- Hollow shaft of a wrist joint's motor: carries the rotor and drives a strain wave gear at 3,000 rpm.
- All positions from the gear-side end, z = 0.
- Ball bearings: 12 mm bore at z = 0 to 5; 17 mm bore at 40.5 to 44.5.
- Wave generator: 14 mm bore with a flat 6.33 mm from the axis, z = 5.5 to 10.5.
- Shaft seal: 15 mm, z = 28.8 to 31.
- Rotor: 22 mm bore, z = 31.5 to 39.5, with a 24.4 mm recess in its last millimetre.
- Brake collar: from z = 44.5, bore 16 mm with a flat 7.44 mm from the axis. An M16 × 0.5 ring, z = 46.4 to 50, clamps it.
- Inside: an 8 mm tube turns at another speed, in a bearing of 12 mm outside diameter at z = 44.2 to 47.7.
- Peak torque 0.3 N·m before losses, thrust up to 33 N both ways.
- 3,000 a year.

Loads are small, but the shaft starts and stops all day, so low inertia counts. I turn it from 7075 in two chuckings. The seal's lip runs on the bare metal, so its wear is to be tested.

It is 50 mm long with a 9 mm bore, which leaves 0.5 mm round the inner tube. The thinnest wall, 1.4 mm, is between the brake collar's flat and the inner bearing's seat.

Diameters step up from the gear end to the rotor's seat. The rotor slides on from there and stops against a 24 mm collar, 1 mm long, that disappears into its recess. Behind it, a 19 mm shoulder meets only the inner ring of the rear bearing. That seat ends 0.2 mm short of the bearing's back, so the brake collar presses on the ring and not on the shaft.

Two milled flats drive the wave generator and the brake collar. They need no keyways, which would cut deep into thin walls. The tail is left at 16 mm for its thread and counterbored 12 mm for the inner bearing. That bearing's inner ring is about 9.2 mm across and turns with the tube. A plain floor, reaching in to the 9 mm bore, would overlap it by 0.1 mm all round and rub. So the floor has a relief 10.4 mm across and 0.3 mm deep, and only the outer ring stands on it.

CAD program (CadQuery, mm):

```python
"""Small motor shaft. Its gear-side end, the brief's z = 0, lies at z = 13.5 here."""

import math
import cadquery as cq

LEAD = 0.4  # lead-in chamfer
FIT = 0.02  # comes off the radius of a pilot
TIGHT = 0.005  # interference on the radius of a pressed ball bearing ring: k5 shafts, N7 bores
GAP = 0.3  # between pieces that pass each other

bearing, bearing_z = (17.5, 23, 5), 8
carrier_t = 2.5
gear_length, cam_t = 23.5, 5
web_t = 3.5
stator, drum_r = (14.5, 22, 8), 11

FRONT_BEARING, REAR_BEARING, TUBE_BEARING = (6, 10.5, 5), (8.5, 11.5, 4), (4, 6, 3.5)  # 6801, 6703, MR128
CAM_SEAT, CAM_FLAT, SEAL_LAND, TAIL_R, SHAFT_BORE = 7, 6.3, 7.5, 8, 4.5  # motor shaft
RELIEF_R, RELIEF_DEPTH = 5.2, 0.3  # keeps the counterbore's floor off the tube bearing's inner ring
WINDING = 2.5
WEB_T, ROTOR_GAP, SHOULDER = 2, 0.5, 1  # motor case under the winding; before and behind the rotor; the shaft's stop for it
NUT_LIP = 0.5
NUT_NIP = 0.2
COLLAR_T = 1.9
TAIL_FLAT = 7.4
LINING_T = 0.4
PRESSURE_T = 0.6
SHIM_T = 0.2
SPRING_H = 0.7
BRAKE_T = 1
MOTOR_RING_T = 2.5
MOTOR_RING_THREAD = 2 * LINING_T + BRAKE_T + PRESSURE_T + SHIM_T + SPRING_H
OUTPUT_RING_THREAD = 3
RING_LIP = 0.5
RUN_OUT = 1

hub_z = bearing_z + bearing[2]
gear_z = hub_z + 2 + carrier_t
cam_z = gear_z + 1.5
web_z = gear_z + gear_length
trough_z = web_z - 1 + WEB_T  # the winding's front end lies in a trough round the flexspline's boss
stack_z = trough_z + ROTOR_GAP + WINDING
rear_z = stack_z + stator[2] + ROTOR_GAP + NUT_LIP  # rear bearing
back_z = rear_z + REAR_BEARING[2]
ring_z = back_z + COLLAR_T + MOTOR_RING_THREAD  # where the brake's spring bears on the motor's encoder ring
tail_z = ring_z + GAP  # end of the motor shaft
magnet_z = ring_z + MOTOR_RING_T  # face of both encoder rings
tube_end = magnet_z - RING_LIP
tube_bearing_z = tube_end - OUTPUT_RING_THREAD - RUN_OUT - TUBE_BEARING[2]


def chamfered(corners):
    """Corners (r, z) or (r, z, chamfer) as plain points."""
    points = []
    for k, (r, z, *size) in enumerate(corners):
        if not size:
            points.append((r, z))
            continue
        for other in (corners[k - 1], corners[(k + 1) % len(corners)]):
            share = size[0] / math.dist((r, z), other[:2])
            points.append((r + (other[0] - r) * share, z + (other[1] - z) * share))
    return points


seat, cam_end, drum_z, drum_end = gear_z + 1, cam_z + cam_t, web_z + web_t + ROTOR_GAP, stack_z + stator[2]
nose, drum, cam, stop = seat - FRONT_BEARING[2], drum_r - FIT, CAM_SEAT - FIT, drum_r + SHOULDER
front, rear, inner = FRONT_BEARING[0] + TIGHT, REAR_BEARING[0] + TIGHT, TUBE_BEARING[1] - TIGHT
shaft_corners = [
    (SHAFT_BORE, nose), (front, nose, LEAD), (front, seat), (cam, seat, 0.3), (cam, cam_end), (SEAL_LAND, cam_end, 0.2),
    (SEAL_LAND, drum_z), (drum, drum_z, LEAD), (drum, drum_end - SHOULDER), (stop, drum_end - SHOULDER), (stop, drum_end),
    (REAR_BEARING[0] + 1, drum_end), (REAR_BEARING[0] + 1, rear_z), (rear, rear_z), (rear, back_z - NUT_NIP, 0.2), (TAIL_R - FIT, back_z - NUT_NIP),
    (TAIL_R - FIT, tail_z, 0.3), (inner, tail_z, 0.3), (inner, tube_bearing_z),
    (RELIEF_R, tube_bearing_z), (RELIEF_R, tube_bearing_z - RELIEF_DEPTH), (SHAFT_BORE, tube_bearing_z - RELIEF_DEPTH)]

shaft = cq.Workplane("XZ").polyline(chamfered(shaft_corners)).close().revolve(360, (0, 0), (0, 1))

# the flat that drives the wave generator
cam_flat = cq.Workplane("XY", origin=(CAM_FLAT + 2, 0, cam_end)).rect(4, 12).extrude(-cam_t - 1)

# the flat that keys the brake's collar
tail_flat = cq.Workplane("XY", origin=(TAIL_FLAT + 2, 0, back_z - NUT_NIP)).rect(4, 12).extrude(tail_z - rear_z)

result = shaft.cut(cam_flat).cut(tail_flat)
```
